- Holds an ultrasonic receiver at the very front of a robot vacuum, and is the first thing to touch furniture.
- Datum: the robot's upright axis and the floor, mm.
- Receiver: can 10 across, 7 long, open rim 1.3 wide, pins at the back; axis at z 18.5. A sender 38° round the rim must not be heard directly.
- Contact point at radius 154; the shell around it ends at 150, in an arch 21 wide with its top at z 25.
- Wall slot: open at the top, z 12 to 26, 16.2 wide at the bottom, outer face at radius 146.5. A cover closes it.
- Behind it, at radius 141.75: a hooked stop rib at each side, top at z 24, and five ribs 1.4 thick at a pitch of 3.6, tops at z 15. The stop ribs' faces are 19 apart; their arms, which run forward to the wall, are 28.6 apart.
- Bump: about 140 N, straight back, many times over.
- 50,000 robots a year, one each.

A bump of 140 N must pass round the receiver, not through it. So the can sits inside a barrel and is glued in from behind, against a lip at the front.

The barrel is 12.4 mm across at its root, and its wall round the can is about 1 mm thick. That leaves some 37 mm², or 3.8 MPa under the bump, low for ABS. The lip is 1.2 mm thick and carries a raised ring, 10.6 mm across, that makes the contact at radius 154. It passes the bump out to the barrel's wall at 3.7 MPa in shear. A 7.8 mm opening leaves the can's cone free, while the tube shades it from the sender.

The block behind, 16 x 14 mm, fits into the slot. Its rear pocket is hardly wider than the barrel, so the force runs almost straight into the rim round the pocket. The five ribs meet only its lower edge, some 5 mm below the barrel's axis, so they can take about half of the bump at most; two wings pass the rest to the stop ribs. The wings lie behind the wall and also keep the block from coming out.

As drawn, the wings are too thin for this. Each takes at least 35 N, and the stop ribs begin 1.5 mm from the block's side, so a wing 10 mm high and 1.5 mm thick bends at 14 MPa, or at 28 MPa if the five ribs don't touch. ABS bears only some 12 MPa many times over. The wings must be 3 mm thick, which brings this down to 3.5 and 7 MPa. For that the block must reach 1.5 mm further back, and the stop ribs and the five ribs must move back with it, to radius 140.25.

It is moulded, with rounded edges where it meets furniture.

The part in OpenSCAD (millimetres):

```openscad
/* Receiver holder. Its barrel shields the receiver from the sender. The can is glued in from behind, against the lip that carries the raised ring.
The origin is the middle of the block's front face, at radius 146.3 and 19 above the floor; z points forward and y up. */

$fn = 96;
eps = 0.01;

DRAFT = 0.7; // on walls, ribs and bosses
SEAM_Z = 26;
SONAR_D = 10;
SONAR_Z = 18.5;
BARREL_D = 12.4;
BARREL_R = 154;
RING_D = 10.6; // the raised ring at the barrel's mouth
RING_H = 0.9;
SONAR_L = 7;
SONAR_RIM = 1.3;
HOLDER_R = 146.3;
HOLDER_W = 16;
HOLDER_H = 14;
HOLDER_Z = SEAM_Z - HOLDER_H / 2;
WING_X = 14;
WING_W = 10;
WING_Z0 = -2.9;
WING_Z1 = -4.4;

function lean(height, angle = DRAFT) = abs(height) * tan(angle);

function arc(x, y, r, a0, a1, n = 24) =
    [for (i = [0:n]) let (a = a0 + (a1 - a0) * i / n) [x + r * cos(a), y + r * sin(a)]];

// The rounded top edge of a round boss, d across at z0 and narrowing toward z1.
function rounded_edge(d, z0, z1, r, draft) =
    arc(d / 2 - lean(z1 - r - z0, draft) - r / cos(draft), z1 - r, r, draft, 90);

// A rounded panel, w by h at z0 and narrowing toward z1.
module drafted(w, h, r, z0, z1, draft = DRAFT) {
    translate([0, 0, z0])
        mirror([0, 0, z1 < z0 ? 1 : 0])
            hull()
                for (x = [-1, 1], y = [-1, 1])
                    translate([x * (w / 2 - r), y * (h / 2 - r), 0])
                        cylinder(h = abs(z1 - z0), r1 = r, r2 = r - lean(z1 - z0, draft));
}

module straight(w, h, r, z0, z1) {
    drafted(w, h, r, z0, z1, draft = 0);
}

// The block that fills a slot of the chassis' wall, with the wings that keep it there.
module holder_block(depth) {
    hull() {
        straight(HOLDER_W, HOLDER_H, 0.5, 0, WING_Z0);
        drafted(HOLDER_W, HOLDER_H, 0.5, WING_Z0, -depth);
    }
    straight(2 * WING_X, WING_W, 2, WING_Z0, WING_Z1);
}

module window(grow, z0, z1) {
    drafted(HOLDER_W - 2.2 + 2 * grow, HOLDER_H - 2.2 + 2 * grow, 1, z0, z1);
}

SONAR_AT = [0, SONAR_Z - HOLDER_Z];
BARREL_L = BARREL_R - HOLDER_R - RING_H;
RECEIVER_BACK = BARREL_L - 1.2 - SONAR_L;

bore = SONAR_D - 2 * SONAR_RIM + 0.4;

// The barrel with its raised ring, around the bore.
module barrel() {
    top = BARREL_L + RING_H;
    rotate_extrude()
        polygon(concat(
            [[bore / 2, -eps], [BARREL_D / 2, -eps], [BARREL_D / 2, 0]],
            rounded_edge(BARREL_D, 0, BARREL_L, 0.7, 1),
            [[RING_D / 2, BARREL_L]],
            rounded_edge(RING_D, BARREL_L, top, 0.5, 3),
            arc(bore / 2 + 0.5, top - 0.5, 0.5, 90, 180)
        ));
}

difference() {
    union() {
        holder_block(-WING_Z1);
        translate(SONAR_AT) barrel();
    }
    window(-0.3, WING_Z1 - eps, RECEIVER_BACK);
    translate([SONAR_AT[0], SONAR_AT[1], RECEIVER_BACK - eps])
        cylinder(h = SONAR_L + eps, d1 = SONAR_D + 0.25, d2 = SONAR_D + 0.25 - 2 * lean(SONAR_L));
}
```
